- Job: carries the cable carrier that lies round the pedestal of a turning robot base and rolls up and down as the robot turns
- Datum: the turning axis, with angles counted anticlockwise from above
- Carrier: round, 48 mm thick, its centre line on radius 381. It is clamped at 128° in a bracket whose foot ends at 135°, and it lies flat as far as 319° at one end of travel
- Supports: six bosses, 22 mm across, level, with M6 threads on radius 351, every 36° from 144° to 324°
- Room: the pedestal's sloping deck inside radius 330, a plastic drum outside radius 430
- Motion: the carrier rolls at up to 40°/s and weighs little
- Closed, dry, dusty space
- 800 a year

The carrier needs a flat, smooth track from its bracket to 319°, so the tray is a ring segment from 138° to 330°. That clears the bracket's foot and leaves 11° beyond the last point of contact.

The carrier covers radii 357 to 405. M6 heads on radius 351 reach out to 356, so they stand just beside it and not under it. The inner edge at 339 leaves 12 mm from screw centre to edge. The outer edge at 424 gives the carrier 19 mm to wander and still misses the drum.

Everything lies in one plane, so it is a single laser cut in S235 with six 6.6 mm holes and no bends. The sheet is 5 mm thick because the outer edge overhangs the screws by 73 mm. The corners are rounded to 8 mm to spare the carrier and hands. Zinc plating keeps the track from rusting.

The part in CadQuery (millimetres):

```python
"""Loop tray."""

import math
import cadquery as cq

CLEARANCE = {3: 3.2, 4: 4.5, 5: 5.5, 6: 6.6, 8: 9, 10: 11, 12: 13.5, 16: 17.5, 20: 22}


def polar(radius, angle):
    return radius * math.cos(math.radians(angle)), radius * math.sin(math.radians(angle))


TRAY, TRAY_SHEET = (339, 424, 138, 330), 5
TRAY_BOLTS = [polar(351, angle) for angle in range(144, 325, 36)]


def sector(inner, outer, start, end):
    middle = (start + end) / 2
    return (
        cq.Workplane("XY")
        .moveTo(*polar(outer, start))
        .threePointArc(polar(outer, middle), polar(outer, end))
        .lineTo(*polar(inner, end))
        .threePointArc(polar(inner, middle), polar(inner, start))
        .close()
    )


result = (
    sector(*TRAY)
    .extrude(TRAY_SHEET)
    .edges("|Z")
    .fillet(8)
    .faces(">Z")
    .workplane(origin=(0, 0, 0))
    .pushPoints(TRAY_BOLTS)
    .hole(CLEARANCE[6])
)
```
